Behind the smoked lens of a toy robot's visor stand two blue 3 mm lamps. This part must spread their light over the whole window, 29 × 15 mm, and leave the window dark when they are off.

Measured from the head's centre, with y back and z up, the lamps stand on a board whose face is at y = −9.9. They are at x = ±6, z = 8.8 and reach forward to y = −15.1; their 3.8 mm foot flanges end at y = −10.9. The part sits in a pocket of the front shell that reaches 0.9 beyond the window all round and flares forward from a point at y = 20, z = 4. The pocket's seat is at y = −11.3, open in the middle for the lamps. In front, the lens's inner face follows the head's surface, 2.05 below it.

It carries no load. We need 200,000 a year.

A white reflector would glow best but show through the lens in daylight. Deep blue, opaque ABS returns the lamps' blue and swallows most other light, so the same cup is bright when lit and dark when not.

It is an injection moulded tub that fills the pocket from the seat to the lens, so the lens traps it and it needs no fastener. The walls flare toward the window, which throws light forward and gives the mould its draft. Their inside runs out to the window's edge: walls that reached 0.6 mm further in all round would leave a dark border behind their opaque rim, and the light would miss about 12% of the window. That makes them 0.8 mm thick near the rim and about 0.65 mm at the floor, enough for a cup that carries no load.

The floor is 1.2 mm thick and starts at y = −11.3, just clear of the lamps' flanges. Two 3.3 mm holes let the lamps through, and their tips stand about 2.6 mm inside, where they light the side walls too.

The model, in CadQuery:

```python
"""Eye well. A deep blue reflector cup under the smoked lens, which spreads the lamps' light over the whole window"""

import math
import cadquery as cq

HEAD_ROWS = [(0, 24.8, 2.5, 0.4), (4, 24.5, 2.5, 0.4), (8, 23.7, 2.6, 0.3), (11.6, 22.5, 2.7, 0.2), (14.8, 20.8, 2.7, 0.1), (17.5, 18.8, 2.2, 0), (19.6, 16.4, 0.9, 0), (21.2, 13.6, 0, 0)]
WELL_BACK = -11.3
WELL_FLOOR = -12.5
WELL_INSIDE = 0  # how far its inside lies outside the window's edge; less than 0 leaves a dark border
EYE, LAMP_D = (6, 8.8), 3  # x, z
BOARD_Y = -9.9
WINDOW = (14.5, 0.9, 16, 1.1, 1.4)
VISOR_APEX, VISOR_PLANE = cq.Vector(0, 20, 4), -20  # its walls flare from this point
LENS_SEAT = -2.05
LENS_LAP = 0.8


def head_ring(r, chin, brow, turn):
    """A point (y, z) of a section of the head; turn 0 is straight back, 90 up."""
    turn = math.radians(turn % 360)
    r += (brow if math.pi / 2 < turn < math.pi else chin if math.pi < turn < 1.5 * math.pi else 0) * math.sin(2 * turn) ** 2
    return r * math.cos(turn), r * math.sin(turn)


def oval(grow=0.0):
    """The head's surface, moved out by grow."""
    rows = [(-x, *rest) for x, *rest in HEAD_ROWS[:0:-1]] + HEAD_ROWS
    sections = []
    for k, (x, r, chin, brow) in enumerate(rows):
        a, b = rows[max(k - 1, 0)], rows[min(k + 1, len(rows) - 1)]
        slope = math.atan2(a[1] - b[1], b[0] - a[0])
        points = [cq.Vector(x + grow * math.sin(slope), *head_ring(r + grow * math.cos(slope), chin, brow, turn)) for turn in range(30, 390, 15)]
        sections.append(cq.Wire.assembleEdges([cq.Edge.makeSpline(points, periodic=True, parameters=list(range(len(points) + 1)))]))
    return cq.Solid.makeLoft(sections)


def head_row(x):
    """Radius, chin and brow of the head's section at x."""
    a, b = next((a, b) for a, b in zip(HEAD_ROWS, HEAD_ROWS[1:]) if abs(x) <= b[0])
    return [u + (v - u) * (abs(x) - a[0]) / (b[0] - a[0]) for u, v in zip(a[1:], b[1:])]


def on_face(x, z):
    """The point of the head's front surface at x and z."""
    row = head_row(x)
    return cq.Vector(x, min((head_ring(*row, turn / 4) for turn in range(360, 1080)), key=lambda p: abs(p[1] - z))[0], z)


def flared(wire, apex, near, far):
    """A solid whose walls run from the apex through a wire, between two shares of that distance."""
    return cq.Solid.makeLoft([wire.transformGeometry(cq.Matrix([[f, 0, 0, apex.x * (1 - f)], [0, f, 0, apex.y * (1 - f)], [0, 0, f, apex.z * (1 - f)]])) for f in (near, far)], True)


def visor(size, grow=0.0, back=-4.0):
    """The flared prism of the visor's frame or window, from y = back forward."""
    half, bottom, top, bow, radius = size

    def seen(x, z):
        point = on_face(x, z) - VISOR_APEX
        point = VISOR_APEX + point * ((VISOR_PLANE - VISOR_APEX.y) / point.y)
        return point.x, point.z

    figure = (
        cq.Workplane("XZ", origin=(0, VISOR_PLANE, 0))
        .moveTo(*seen(half, bottom + bow))
        .threePointArc(seen(half + 0.1, (bottom + top) / 2), seen(half - 0.3, top - bow))
        .threePointArc(seen(0, top), seen(0.3 - half, top - bow))
        .threePointArc(seen(-half - 0.1, (bottom + top) / 2), seen(-half, bottom + bow))
        .threePointArc(seen(0, bottom), seen(half, bottom + bow))
        .close()
        .val()
    )
    figure = figure.fillet2D(radius, figure.Vertices())
    if grow:
        figure = figure.offset2D(grow)[0]
    return flared(figure, VISOR_APEX, (back - VISOR_APEX.y) / (VISOR_PLANE - VISOR_APEX.y), 1.3)


lamp_holes = (
    cq.Workplane("XZ", origin=(0, BOARD_Y, 0))
    .pushPoints([EYE, (-EYE[0], EYE[1])])
    .circle((LAMP_D + 0.3) / 2)
    .extrude(3)
)

result = (
    cq.Workplane(obj=oval(LENS_SEAT))
    .intersect(cq.Workplane(obj=visor(WINDOW, LENS_LAP, WELL_BACK)))
    .cut(cq.Workplane(obj=visor(WINDOW, WELL_INSIDE, WELL_FLOOR)))
    .cut(lamp_holes)
)
```
